This hub joins a gimbal's roll motor to the cross tube of the yoke that carries a camera. Datum: roll axis and the motor's front face, z forward, y up.

- Motor: M3 threads, 5 mm deep, on a 25 mm circle at 0, 90, 180 and 270°. Any three are enough.
- The camera's wires come forward out of the motor's 12.7 mm hollow shaft.
- Cross tube: laminate, 12 mm outside, 1 mm wall, level, at y = -13.5 and z = 8. The user slides it sideways to balance the camera, then locks it with a hex key from the front.
- The yoke's load in a 3 g landing is 65 N, acting 87 mm ahead of the tube, which tries to turn the tube in its seat.
- 150 a year; outdoors, dry.

The tube must slide, lock and resist 65 N × 87 mm = 5.7 N m of twist without a hole in it. A slit clamp does all three. Its bore is 12.1 mm and 34 mm long, which spreads the squeeze along the thin tube and leaves room for two screws. The grip comes from these: M3, at x = ±9, closing the bore from the front. Friction alone holds the twist, so this needs a test.

The block is 16 mm thick, which centres the tube at z = 8 with about 2 mm of metal before and behind it. The slit opens downward, away from the motor screws.

A 12 mm hole on the axis passes the wires. It leaves 1.45 mm of metal above the tube's bore, the thinnest place in the part. The lowest motor screw would run into the tube, so only the other three are used.

The hub is 6061-T6. It is profiled and drilled from the front, drilled and reamed for the tube from the side, and last slit from below with a 1 mm saw. Its top corners have 14 mm radii.

CAD program (OpenSCAD, mm):

```openscad
// Roll hub. z runs forward from the roll motor's face, y is up.

$fn = 96;

CLEAR_M3 = 3.2;
PLAY = 0.1;  // on the diameter of a tube's socket or a pivot hole
SLIT = 1;
LEAD_IN = 0.3;
MOTOR_PCD = 25;
MOTOR_HOLES = [[MOTOR_PCD / 2, 0], [0, MOTOR_PCD / 2], [-MOTOR_PCD / 2, 0]];
SMALL_D = 12;
CLAMP_W = 16;
CLAMP_SCREW = 10;
CLAMP_TIP = 14;
ROLL_HUB_BORE = 12;
YOKE_DROP = 13.5;
ROLL_HUB_W = 34;
CORNER_R = 14;
HUB_SCREW_X = [9, -9];
eps = 0.01;

// The cutters start at z = 0 and run along +z into the part.

module drilled(d, depth) {
    translate([0, 0, -eps])
        cylinder(d = d, h = depth + 2 * eps);
}

// A seat for a tube or a bearing, with its lead-in.
module bored(d, depth) {
    drilled(d, depth);
    translate([0, 0, -eps])
        cylinder(r1 = d / 2 + LEAD_IN + eps, r2 = d / 2, h = LEAD_IN + eps);
}

// A slit from a bore outward, and the M3 hole across it: clear on the head's side, tapped beyond.
module pinched(width, length, across) {
    translate([0, 0, width / 2])
        cube([across, length, SLIT], center = true);
    drilled(CLEAR_M3, width / 2);
    drilled(3, width);
}

module front() {
    difference() {
        hull() {
            translate([-ROLL_HUB_W / 2, -YOKE_DROP - CLAMP_TIP])
                square([ROLL_HUB_W, CLAMP_TIP]);
            for (side = [-1, 1])
                translate([side * (ROLL_HUB_W / 2 - CORNER_R), ROLL_HUB_W / 2 - CORNER_R])
                    circle(r = CORNER_R);
        }
        circle(d = ROLL_HUB_BORE);
        for (p = MOTOR_HOLES)
            translate(p)
                circle(d = CLEAR_M3);
    }
}

difference() {
    linear_extrude(CLAMP_W)
        front();
    translate([ROLL_HUB_W / 2, -YOKE_DROP, CLAMP_W / 2])
        rotate([0, -90, 0])
            bored(SMALL_D + PLAY, ROLL_HUB_W);
    for (x = HUB_SCREW_X)
        translate([x, -YOKE_DROP - CLAMP_SCREW, CLAMP_W])
            rotate([0, 180, 0])
                pinched(CLAMP_W, 10, ROLL_HUB_W);
}
```
